An air cylinder moves the outer jaw of a brick clamp, and this part links the piston rod to the jaw's carrier. The jaw runs on its own rail, which is never quite in line with the cylinder, and the rod must take no side load.

- Rod 16 mm across, with an M10 thread in its end.
- Carrier plate 12 mm thick, with a 17 mm hole on the rod's line.
- On the carrier's outer side there is room for a standard M10 washer, 20 mm across, and a screw head.
- On the cylinder's side, whatever stands behind the carrier must enter a 26 mm hole as the jaw shuts.
- Force 1.75 kN pulling and 1.87 kN pushing.
- 40 pieces a year, in a dusty hall.

If the screw clamped the carrier to the rod, every error of the rail would bend the rod. So the screw clamps this collar instead, and the carrier floats on it.

The neck is 16 mm across in the 17 mm hole, which gives 0.5 mm all round. It is 12.6 mm long through the 12 mm plate, so the washer closes on the neck and leaves 0.6 mm of end play. A 24 mm flange, 3 mm thick, pushes the carrier outward; the washer pulls it back. The flange enters the 26 mm hole with 1 mm to spare all round, and bears on 225 mm² of the carrier at about 8 MPa.

The neck's end is only 106 mm² round the 11 mm bore. A screw preload of 25 kN puts 236 MPa on it, too much for mild steel, so it is turned from C45 and zinc plated.

CAD program (build123d, mm):

```python
"""Rod collar."""

from build123d import *

CLEAR = {3: 3.4, 4: 4.5, 5: 5.5, 6: 6.6, 8: 9, 10: 11, 12: 13.5, 14: 15.5, 16: 17.5, 20: 22}
CARRIER_T = 12
ROD_COLLAR, ROD_NECK_D, ROD_FLOAT = (24, 3), 16, (1, 0.6)  # the carrier floats on the rod's collar, across and along, and puts no side load on the rod


def turned(profile):
    """Revolves (diameter, z) points about z; a third number chamfers that corner."""
    with BuildSketch(mode=Mode.PRIVATE) as section:
        Polygon(*[(p[0] / 2, p[1]) for p in profile], align=None)
        for p in profile:
            if len(p) > 2:
                chamfer(section.vertices().sort_by_distance((p[0] / 2, p[1], 0))[0], p[2])
    revolve(Plane.XZ * section.face(), Axis.Z)


COLLAR_NECK_L = CARRIER_T + ROD_FLOAT[1]
ROD_COLLAR_PROFILE = [(CLEAR[10], 0), (ROD_NECK_D, 0), (ROD_NECK_D, COLLAR_NECK_L), (ROD_COLLAR[0], COLLAR_NECK_L), (ROD_COLLAR[0], COLLAR_NECK_L + ROD_COLLAR[1], 0.5), (CLEAR[10], COLLAR_NECK_L + ROD_COLLAR[1])]
profile = ROD_COLLAR_PROFILE

with BuildPart() as piece:
    turned(profile)

result = piece.part
```
